Four of these, 800 a year, hold the rear shell of a robot's legs away from its board tray. Measure from the rear face of the tray, a 2 mm sheet with a 4.5 mm hole for each. An M4x10 screw comes through it from the other side. The far end must lie at 46.5 mm. There, an M4 spacer with an 8 mm male thread screws in, on two of the four through a 2 mm panel. The shell rests 12 mm further out.

If somebody shoves the shell with 88 N, one of the four may have to take all of it across its end. Boards and cables lie close by, so keep it slim. The place is dry and indoors, and the screws at the shell are undone at every service.

The sideways shove decides the diameter. It acts 58.5 mm from the tray: 88 N x 58.5 mm = 5.1 N m. A 10 mm round with a 4 mm hole in it has about 96 mm³, so the stress is 54 MPa. That is well below what 6061-T6 bears, and steel would only add weight. At the foot, the post tips about its edge, 4.5 mm from the middle, and pulls at the tray's M4 screw with about 1.1 kN, so this screw must be properly tightened.

The post is turned from bar, 46.5 mm long, with both ends faced in the lathe so that it stands square on the tray. The edges have 0.5 mm chamfers.

Each end has an M4 thread, 11 mm deep. The tray's screw reaches 8 mm into it, and the spacer 8 mm, or 6 mm where the panel lies between. That is at least one and a half diameters of thread, and neither bottoms out. With both ends alike, it can't be fitted the wrong way round.

The model, in FreeCAD:

```python
"""Hatch post. Four of these reach from the board tray, at z = 0, to the spacers on which the legs' rear shell rests."""

import FreeCAD as App
import Part
from FreeCAD import Vector

SHEET_T = 2
TUBE = 25
TUBE_Y = 35
TUBE_BACK = TUBE_Y + TUBE / 2
PANEL_Y = 96
HATCH_POST_L = PANEL_Y - TUBE_BACK - SHEET_T

post = Part.makeCylinder(10 / 2, HATCH_POST_L)

# lead-in chamfers on its outside corners
post = post.makeChamfer(0.5, [e for e in post.Edges if isinstance(e.Curve, Part.Circle)])

holes = [
    Part.makeCylinder(4 / 2, 11),
    Part.makeCylinder(4 / 2, 11, Vector(0, 0, HATCH_POST_L - 11)),
]
post = post.cut(holes)

result = post
Part.show(result)
```
